The tail of a sand rover holds its battery and main switch, and is split level at z 138. Design the upper half. In mm, x aft, y right, z up from the ground.
- Front: meets the body at x 79, which is 134 wide and reaches z 207. M3 screws come from inside at y ±57, z 159.5 and 182.
- Below: the lower half's 3 mm pegs, 2.5 high, at x 82.5, y ±57; their spacing may be 0.45 off.
- Battery: 38 x 56 x 68, top at z 160, rear face at x 125, slid in from behind with 5.5 mm of foam ahead of it. Its plug needs y 23 to 35, z 152 to 163.
- A flat door closes it at x 125, with M3 screws at y -33.5, z 157 and y 33.5, z 148.
- Switch on a plate on top, left of the middle: body 22 x 28, snap wings 29.2 long, two M2 screws diagonally, measured along the plate from the switch's middle: one 15.5 forward and 19.5 right, the other 15.5 aft and 19.5 left.
- 20 g shaking; two a year.

A tapering shell with a battery bay inside suits a PETG print. It stands on its seam, with support under the roof and under the bay's flat ceiling, which is 51.5 mm wide, has no wall under its edge along the plug's notch and would otherwise sag into the battery's play, and fine 0.125 mm layers keep the 34° slope smooth.

The shell is 2.5 mm thick and narrows from 134 to 76 mm at the back, which leaves just enough face for the door's screws. Where inserts sit it is thicker: 7 mm ribs at the front and a 7 mm back wall, since each M3 insert hole is 6 mm deep.

The bay has 0.5 mm of play beside and above the battery and 2 mm walls. A notch beside it takes the plug.

The roof opening is 23 x 32 mm, so the switch's 29.2 mm wings pass. Two round bosses below the roof take its M2 inserts.

One seam hole is round, 3.2 mm. The other is a slot 4.2 mm long that points at it, which absorbs the pegs' 0.45 mm. The roof's feather edge is cut back 0.5 mm.

The part in build123d (millimetres):

```python
"""Upper tail."""

import math
from functools import cache
from build123d import *

INSERT_LENGTH = {2: 3, 2.5: 4, 3: 4}  # heat-set inserts, d + 1 across
INSERT_ROOM = 2  # the hole goes on past the insert
LEAD_IN = 0.5
SLIP = 0.2  # between printed pieces
PEG, PEG_HEIGHT = 3, 2.5  # printed pegs place each body piece before its screws go in
PEG_SLOT = 1
WALL = 2.5
HALF_WIDTH = 67
BELLY_Z, DECK_Z = 85, 207
REAR_X = 79
TAIL_X, TAIL_HALF, TAIL_TOP, SEAM_Z = 125, 38, 176, 138
TAIL_BACK = 7
TAIL_SCREW_Y, TAIL_SCREW_Z, TAIL_BOSS = 57, (104, 122, 159.5, 182), 7
ROOF_ANGLE = math.degrees(math.atan2(DECK_Z - TAIL_TOP, TAIL_X - REAR_X))
SEAM_PEG_X = REAR_X + TAIL_BOSS / 2
BATTERY, BATTERY_Z = (38, 56, 68), 92  # six 18650 cells with their strips, protection board and sleeve
BAY_PLAY, BAY_WALL = 0.5, 2
PAD_SQUEEZED = 5.5
BAY_X = TAIL_X - BATTERY[0] - PAD_SQUEEZED
BAY_HALF, BAY_TOP = BATTERY[1] / 2 + BAY_PLAY, BATTERY_Z + BATTERY[2] + BAY_PLAY
LEAD_NOTCH = (23, 35, 152, 163)  # y from, y to, z from, z to
DOOR_SCREWS = [(-33.5, 96), (33.5, 96), (-33.5, 157), (33.5, 148)]
SWITCH_DOWN, SWITCH_Y = 23, -22  # down the roof from its top edge
SWITCH_CUT = (22, 28)
SWITCH_SCREWS = [(-15.5, 19.5), (15.5, -19.5)]
SIDES = (-1, 1)
UP = (0, 0, 1)
AFT = (1, 0, 0)
FORE = (-1, 0, 0)
HANGING = (Align.CENTER, Align.CENTER, Align.MAX)
CUT = Mode.SUBTRACT


def cos(degrees):
    return math.cos(math.radians(degrees))


def facing(point, way):
    """A place at point, with its z along way."""
    return Location(Plane(origin=point, z_dir=way))


def raised(places, height):
    return [place * Pos(0, 0, height) for place in places]


def sink(places, d, depth):
    """A flat-bottomed hole under each place."""
    with Locations(*places):
        Cylinder(d / 2, depth, align=HANGING, mode=CUT)


def hole_and_slot(places, d, depth, longer):
    """For each pair of places: a round hole under the first, and under the second a slot that points at it."""
    for near, far in zip(places[::2], places[1::2]):
        sink([near], d, depth)
        with BuildSketch(Plane(origin=far.position, x_dir=far.position - near.position, z_dir=Plane(far).z_dir)) as slot:
            SlotOverall(d + longer, d)
        extrude(slot.sketch, -depth, mode=CUT)


def insert_holes(places, d):
    sink(places, d + 1, INSERT_LENGTH[d] + INSERT_ROOM)


def peg_holes(places):
    hole_and_slot(raised(places, PEG_HEIGHT + LEAD_IN), PEG + SLIP, PEG_HEIGHT + LEAD_IN, PEG_SLOT)


def block(xs, ys, zs, mode=Mode.ADD):
    """A box between two values on each axis."""
    with Locations(tuple(sum(pair) / 2 for pair in (xs, ys, zs))):
        Box(*(abs(b - a) for a, b in (xs, ys, zs)), mode=mode)


def outline(plane, points):
    with BuildSketch(plane) as sketch:
        with BuildLine():
            Polyline(*points, close=True)
        make_face()
    return sketch.sketch


def across(points, ys, mode=Mode.ADD):
    """An outline in x and z, extruded between two values of y."""
    extrude(outline(Plane.XZ.offset(-min(ys)), points), abs(ys[1] - ys[0]), dir=(0, 1, 0), mode=mode)


HALF_PEGS = [facing((SEAM_PEG_X, s * TAIL_SCREW_Y, SEAM_Z), UP) for s in SIDES]
TAIL_FIXINGS = [facing((REAR_X, s * TAIL_SCREW_Y, z), FORE) for z in TAIL_SCREW_Z for s in SIDES]
DOOR_FIXINGS = [facing((TAIL_X, y, z), AFT) for y, z in DOOR_SCREWS]
ON_ROOF = Pos(REAR_X, SWITCH_Y, DECK_Z) * Rot(0, ROOF_ANGLE, 0) * Pos(SWITCH_DOWN, 0, 0)
SWITCH_FIXINGS = [ON_ROOF * Pos(x, y) for x, y in SWITCH_SCREWS]


def tail_shape(wall, end):
    """The tail's outside, or the room inside a wall of that thickness, as far aft as x = end."""
    taper = (HALF_WIDTH - TAIL_HALF) / (TAIL_X - REAR_X)
    half, top = HALF_WIDTH - wall * math.hypot(1, taper), DECK_Z - wall / cos(ROOF_ANGLE)
    narrow, low = half - (end - REAR_X) * taper, top - (end - REAR_X) * math.tan(math.radians(ROOF_ANGLE))
    with BuildPart() as shape:
        extrude(outline(Plane.XY.offset(BELLY_Z), [(REAR_X, -half), (end, -narrow), (end, narrow), (REAR_X, half)]), DECK_Z - BELLY_Z, dir=UP)
        across([(REAR_X, BELLY_Z + wall), (end, BELLY_Z + wall), (end, low), (REAR_X, top)], (-half, half), Mode.INTERSECT)
    return shape.part


@cache
def tail():
    """Both halves as one shell, with the battery's bay."""
    outside, inside = tail_shape(0, TAIL_X), tail_shape(WALL, TAIL_X - TAIL_BACK)
    with BuildPart() as room:  # leaves the bay's walls, two ribs and the switch's bosses
        add(inside)
        block((BAY_X - BAY_WALL, TAIL_X), (-BAY_HALF - BAY_WALL, BAY_HALF + BAY_WALL), (BELLY_Z, BAY_TOP + BAY_WALL), CUT)
        for s in SIDES:
            block((REAR_X, REAR_X + TAIL_BOSS), (s * (TAIL_SCREW_Y - 4.5), s * HALF_WIDTH), (BELLY_Z, DECK_Z), CUT)
        sink(SWITCH_FIXINGS, 7, 6)
    with BuildPart() as shell:
        add(outside)
        add(room.part, mode=CUT)
        block((BAY_X, TAIL_X), (-BAY_HALF, BAY_HALF), (BATTERY_Z, BAY_TOP), CUT)
        block((BAY_X - BAY_WALL, TAIL_X), LEAD_NOTCH[:2], LEAD_NOTCH[2:], CUT)
        with Locations(ON_ROOF):
            Box(SWITCH_CUT[0] + 1, SWITCH_CUT[1] + 4, 2 * WALL + 1, mode=CUT)
        insert_holes(TAIL_FIXINGS + DOOR_FIXINGS, 3)
        insert_holes(SWITCH_FIXINGS, 2)
    return shell.part


whole = tail()
with BuildPart() as half:
    add(whole)
    split(bisect_by=Plane.XY.offset(SEAM_Z), keep=Keep.TOP)
    split(bisect_by=Plane.XY.offset(DECK_Z - LEAD_IN), keep=Keep.BOTTOM)  # the roof's feather edge is blunted
    peg_holes(HALF_PEGS)

result = half.part
```
